Carrier for the wet cloth under a cleaning robot. Origin on the floor midway between the wheels; y backward, z up, mm.

- Cloth: 4 thick, loop-backed, changed by hand, lying on the floor. Its front edge turns up at 30° from y 65.7 and ends at y 60.
- Two cups at (±80, 119) hold the plate to the robot. Each has a 5.45 hole from z 13 to a seat at 17.5, with 7.5 of width above it. A spring, 7 across, pushes down from z 13 with 1.5 N.
- The plate floats 1.5 down and 3.5 up. The robot's underside is at z 12.
- Water drips at (-52, 95.5) and must reach the cloth evenly across its width.
- Room: y above 44.5, radius below 174.
- It drives forward over 20 mm sills. Three skids under the robot, at x 0 and ±70, end at y 44.5 and reach down to z 5; they lead a sill in under the plate's front.
- 300,000 a year.

It is a shallow tray, always wet and lightly loaded, so ABS moulded with a 2 mm floor is enough. The rim ends at z 8.5, exactly 3.5 below the robot.

The front is a nose with a 30° ramp from z 7.4 down to 1.2. A sill meets it first and lifts the plate. Behind the nose a groove takes the cloth's turned-up edge, so the sill can't peel the cloth off. A smooth floor alone has nothing to grip the cloth's loops, and the cloth would drop off when the robot is lifted. So three strips of thin hook tape, with a waterproof acrylic adhesive, are stuck under the floor after moulding and run across it. The first is 10 wide and 265 long. It reaches from y 71.6 forward to y 62, round the bend and 2 up the groove's slope, and so holds the cloth's front edge up. If it ended on the flat, that edge could hang straight, 1.2 lower than the nose, where a sill would catch it. The other two are 20 wide, at y 95 and y 140, and 245 and 125 long to stay within the round rim. All are clear of the water holes at y 75.5. The hooks sink into the loops, and the plate's float takes up the thin backing.

Under the drip a funnel 8 wide feeds a gutter 3 wide. It runs to the middle and forks twice, ending in four 1.5 mm holes at x ±35 and ±105. From the middle each way is 125 long, so the shares are equal on a level floor.

Two posts of 5 pass through the cups and end at z 19. A flanged screw on top then allows 1.5 of drop. They are cored from below against sink marks. Four ribs stiffen the floor.

CAD program (CadQuery, mm):

```python
"""Mop plate. A tray that floats under the robot. Its nose is a ramp, and the cloth's front edge is tucked into a groove behind it."""

import math
import cadquery as cq

WALL = 2
DRAFT = 0.6
SMALL = 2.2
SMALL_PILOT = 1.75
SMALL_BOSS = 5
SIDES = (1, -1)  # left, right
FLOOR_Z = 12
RAMP = 30  # slope of what meets a door sill
NOZZLE = (-52, 95.5)
MOP_R, MOP_X, MOP_Y, MOP_Z, MOP_NOSE = 164, 135, 65.7, 4, (46, 59.7, 1.2)  # the nose: y of its tip, y and z of its heel
MOP_POSTS, MOP_FLOAT = [(-80, 119), (80, 119)], (-1.5, 3.5)
CUP_FLOOR = 17.5
GUTTER_STEP, GUTTER_FORKS = 10, (70, 35)  # the gutter forks twice, so that four equal ways lead to the cloth


def both(*points):
    """The points of the left side and their twins on the right."""
    return [(s * x, y) for s in SIDES for x, y in points]


def discs(d, places, z0, z1, draft=DRAFT):
    """Round pegs that narrow by the draft from z0 toward z1."""
    return cq.Workplane("XY", origin=(0, 0, z0)).pushPoints(places).circle(d / 2).extrude(z1 - z0, taper=draft)


def block(x0, x1, y0, y1, z0, z1, draft=DRAFT):
    """A block that narrows by the draft from z0 toward z1."""
    return (
        cq.Workplane("XY", origin=((x0 + x1) / 2, (y0 + y1) / 2, z0))
        .rect(x1 - x0, y1 - y0)
        .extrude(z1 - z0, taper=draft)
    )


def along_x(points, x0, x1):
    """A side view (y, z) drawn out from x0 to x1."""
    return cq.Workplane("YZ", origin=(x0, 0, 0)).polyline(points).close().extrude(x1 - x0)


MOP_TOP, MOP_RIM, MOP_POST_Z = MOP_Z + WALL, FLOOR_Z - MOP_FLOAT[1], CUP_FLOOR - MOP_FLOAT[0]
RAMP_RISE = math.tan(math.radians(RAMP))


def mop_plan(inset, front, z0, z1):
    sides = block(-MOP_X + inset, MOP_X - inset, front, 200, z0, z1, 2)
    return discs(2 * (MOP_R - inset), [(0, 0)], z0, z1, 2).intersect(sides)


def gutter(grow, z0, z1):
    """From a funnel under the nozzle to the middle, and from there to the outlets."""
    (x, y), (wide, narrow), g = NOZZLE, GUTTER_FORKS, 1.5 + grow
    runs = [(x, 0, y, y), (0, 0, y - GUTTER_STEP, y), (-wide, wide, y - GUTTER_STEP, y - GUTTER_STEP)]
    for fork in (-wide, wide):
        runs += [
            (fork, fork, y - 2 * GUTTER_STEP, y - GUTTER_STEP),
            (fork - narrow, fork + narrow, y - 2 * GUTTER_STEP, y - 2 * GUTTER_STEP),
        ]
    solid = discs(8 + 2 * grow, [NOZZLE], z0, z1)
    for x0, x1, y0, y1 in runs:
        solid = solid.union(block(x0 - g, x1 + g, y0 - g, y1 + g, z0, z1))
    return solid


(tip, back, heel), groove, (wide, narrow) = MOP_NOSE, MOP_Z + 1.7, GUTTER_FORKS
foot, knee = tip + (MOP_RIM - 1.1 - heel) / RAMP_RISE, MOP_Y - MOP_Z * math.tan(math.radians(RAMP / 2))
crest = knee - (groove - MOP_Z) / RAMP_RISE
under = along_x(
    [
        (tip - 1, heel + (foot - tip + 1) * RAMP_RISE),
        (foot, heel),
        (back - 0.1, heel),
        (back, groove),
        (crest, groove),
        (knee, MOP_Z),
        (200, MOP_Z),
        (200, 20),
        (tip - 1, 20),
    ],
    -200,
    200,
)
under = under.edges(cq.selectors.NearestToPointSelector((0, knee, MOP_Z))).fillet(MOP_Z)
hollow = along_x(
    [
        (tip + 1.8, MOP_RIM),
        (foot - 0.6, heel + 2.5),
        (back - WALL - 0.1, heel + 2.5),
        (back - WALL, groove + WALL),
        (crest + 0.5, groove + WALL),
        (knee + 0.5, MOP_TOP),
        (200, MOP_TOP),
        (200, MOP_RIM),
    ],
    -200,
    200,
)

# three strips of hook tape are stuck under its floor after moulding, and hold the cloth
plate = mop_plan(0, tip, MOP_RIM, heel).intersect(under)
plate = plate.cut(mop_plan(WALL, 0, MOP_RIM, heel).intersect(hollow))

for length, place in ((58, (25, NOZZLE[1] + 34)), (36, (110, NOZZLE[1] + 2))):
    ribs = (
        cq.Workplane("XY", origin=(0, 0, MOP_TOP))
        .pushPoints(both(place))
        .rect(1.6, length)
        .extrude(MOP_RIM - MOP_TOP, taper=DRAFT)
    )
    plate = plate.union(ribs)

plate = plate.union(gutter(1.2, MOP_TOP, MOP_RIM)).cut(gutter(0, MOP_RIM, MOP_TOP))
outlets = both(*[(wide + way * narrow, NOZZLE[1] - 2 * GUTTER_STEP) for way in SIDES])
plate = plate.cut(discs(1.5, outlets, MOP_Z, MOP_TOP, 0))

# Screw bosses, cored up from the face under the floor.
pilot_end = MOP_POST_Z - 3.3 * SMALL
plate = (
    plate.union(discs(SMALL_BOSS + 0.02 * (MOP_POST_Z - MOP_TOP), MOP_POSTS, MOP_TOP, MOP_POST_Z))
    .cut(discs(SMALL_PILOT, MOP_POSTS, MOP_POST_Z, pilot_end))
    .cut(discs(SMALL_BOSS - 2, MOP_POSTS, MOP_Z, pilot_end - 1.2))
)

result = plate
```
